A wheel is needed that carries table tennis balls (40 to 40.6 mm) round the lower half of a U-shaped channel and pushes them up a pipe as a touching queue.

Datum: the wheel's axis, z = 0 in the channel's middle plane. Balls enter and leave with their centres 91 mm from the axis. The channel is 44 mm wide, so its outer wall stands at radius 113. Beyond radius 68, rails on both sides peel the balls off and leave only z = -6 to 6 free.

The hub has an 18 mm boss, a 34 mm flange whose face lies at z = -1.5, and three M3 threads on a 26 mm circle. At radius 87 a reflective sensor, its face at z = -7, must see one pulse for each ball place.

The motor turns at 15 rpm either way, with 1 N m and 2 N m at a jam. Dry, dusty halls; no lubricant may touch the balls. Yearly need: 1,500.

Balls must slide off the wheel without grease, so it is moulded in acetal.

Twelve pockets of 43 mm lie on the 91 mm radius, 2.4 mm wider than the largest ball. Their centres are 2 x 91 x sin 15 = 47.1 mm apart, which leaves teeth 4.1 mm wide. Thirteen pockets would leave about half a millimetre. At a jam, 2 N m puts 22 N on a tooth, or 22 / (4.1 x 3) = 1.8 MPa in shear. Bending is the harder load: at the tip the jam gives 2,000 / 96 = 21 N, and 10 mm further in, where the tooth is 4.3 mm wide, that makes 21 x 10 / (3 x 4.3² / 6) = 23 MPa. Acetal yields at about 65 MPa, so the teeth hold.

The tips end at radius 96. The channel's wall holds the balls' outer half, so longer teeth would add nothing.

The disc is 3 mm thick and passes between the rails with 4.5 mm on each side. Six ribs, 3 mm high, stiffen it and end at radius 62, before the rails begin. The teeth themselves give the sensor its pulses. An 18.2 mm bore centres the wheel on the hub, and three 3.4 mm holes take its screws. Six 22 mm holes open the web.

CAD program (OpenSCAD, mm):

```openscad
// Delivery wheel.

$fn = 360;

RIB = 2.2;
SCREW_CLEARANCE = 3.4;
NECK_X = -182;
FEED_POCKETS = 12;
FEED_R = -NECK_X / 2;
STAR_T = 3;
POCKET_D = 43;
FEED_HUB_D = 18;
FEED_WHEEL_PCD = 26;
RIB_H = 3;

module polar(radius, angle) {
    rotate(angle) translate([radius, 0]) children();
}

module star(pitch_r, tip_r, pockets) {
    difference() {
        circle(r = tip_r);
        for (k = [0 : pockets - 1])
            polar(pitch_r, (k + 0.5) * 360 / pockets) circle(d = POCKET_D);
    }
}

module wheel_profile() {
    difference() {
        star(FEED_R, FEED_R + 5, FEED_POCKETS);
        circle(d = FEED_HUB_D + 0.2);
        for (a = [60, 180, 300])
            polar(FEED_WHEEL_PCD / 2, a) circle(d = SCREW_CLEARANCE);
        for (a = [0 : 60 : 300])
            polar(46, a) circle(d = 22);
    }
}

module ribs() {
    for (a = [30 : 60 : 330])
        polar(12, a) translate([0, -RIB / 2]) square([62 - 12, RIB]);
}

union() {
    translate([0, 0, -STAR_T / 2])
        linear_extrude(height = STAR_T) wheel_profile();

    // ribs, rooted in the middle of the plate
    linear_extrude(height = STAR_T / 2 + RIB_H) ribs();
}
```
